A stacking gantry's beams rest at one end on a portal. This part joins the portal's two posts and carries the beams. Positions are from its middle.

- Posts: 200 mm square, 6 mm wall, with inner faces 1,900 mm apart. The part's top is level with the portal's top, 1,880 mm above the floor.
- On top lies a saddle plate, 300 mm along the beams and 930 mm across them. Two gussets brace it from the front face, 405 mm either side of the middle and 95 mm down.
- Load: 6.2 kN through two beams 330 mm either side of the middle, acting 60 mm in front of the part's centre line.
- A 5 mm lead runs along the back. Its clips take one M4 screw each, at mid height and at -750, -125 and +500 mm.
- Indoors. 60 a year.

The load stands 60 mm in front of the centre line, so the part is twisted by 6.2 kN x 60 mm = 372 N·m as well as bent. A closed tube resists both. I take S235 square tube, 200 x 200 x 6, the posts' own section, so that its side walls run on into theirs. It is sawn to 1,900 mm and welded between them.

Bending is light: 3.1 kN x 620 mm / 283,000 mm³ = 6.8 MPa. The flat top gives the saddle plate a 176 mm wide seat, and the front face takes the gussets.

The posts close both ends, so a 6.5 mm hole in the middle of the underside lets hot air out during welding. Three M4 threads for the lead's clips go straight into the back wall, where 6 mm gives more than eight turns. Sawing, one drilled hole and three threads are all the work before welding.

CAD program (build123d, mm):

```python
"""Cross member, drawn standing on end: z = 0 is one end, and the middle, from which the brief measures, lies at z = 950, with plus toward +Z.
-X is the underside, +Y the front and -Y the back."""

from build123d import *

TUBE = 200
WALL = 6
TUBE_R = 12
VENT = 6.5
POST_Y = 1050
CROSS_L = 2 * POST_Y - TUBE
LEAD_CLIP_YS = (-750, -125, 500)
X, Y, Z = Vector(1, 0, 0), Vector(0, 1, 0), Vector(0, 0, 1)


def rod(d, z0, z1, spots=((0, 0),), plane=Plane.XY, mode=Mode.ADD):
    with Locations(*(plane.location * Pos(x, y, min(z0, z1)) for x, y in spots)):
        Cylinder(d / 2, abs(z1 - z0), align=(Align.CENTER, Align.CENTER, Align.MIN), mode=mode)


def holes(plane, spots, d, depth):
    rod(d, -depth, 0, spots, plane, Mode.SUBTRACT)


def tube(w, h, length, wall=WALL, corner=TUBE_R):
    with BuildSketch() as section:
        RectangleRounded(w, h, corner)
        RectangleRounded(w - 2 * wall, h - 2 * wall, corner - wall, mode=Mode.SUBTRACT)
    extrude(section.sketch, length)


def side(normal, offset):
    """The face of a piece that looks along +-X or +-Y, with its second axis along Z."""
    return Plane(normal * offset, Z.cross(normal), normal)


LEAD_CLIP_SCREWS = [(0, CROSS_L / 2 + y) for y in LEAD_CLIP_YS]


def vented_tube(w, h, length, wall=WALL, corner=TUBE_R):
    with BuildPart() as p:
        tube(w, h, length, wall, corner)
        holes(side(-X, w / 2), [(0, length / 2)], VENT, wall)
    return p.part


with BuildPart() as p:
    add(vented_tube(TUBE, TUBE, CROSS_L))
    holes(side(-Y, TUBE / 2), LEAD_CLIP_SCREWS, 4, WALL)

result = p.part
```
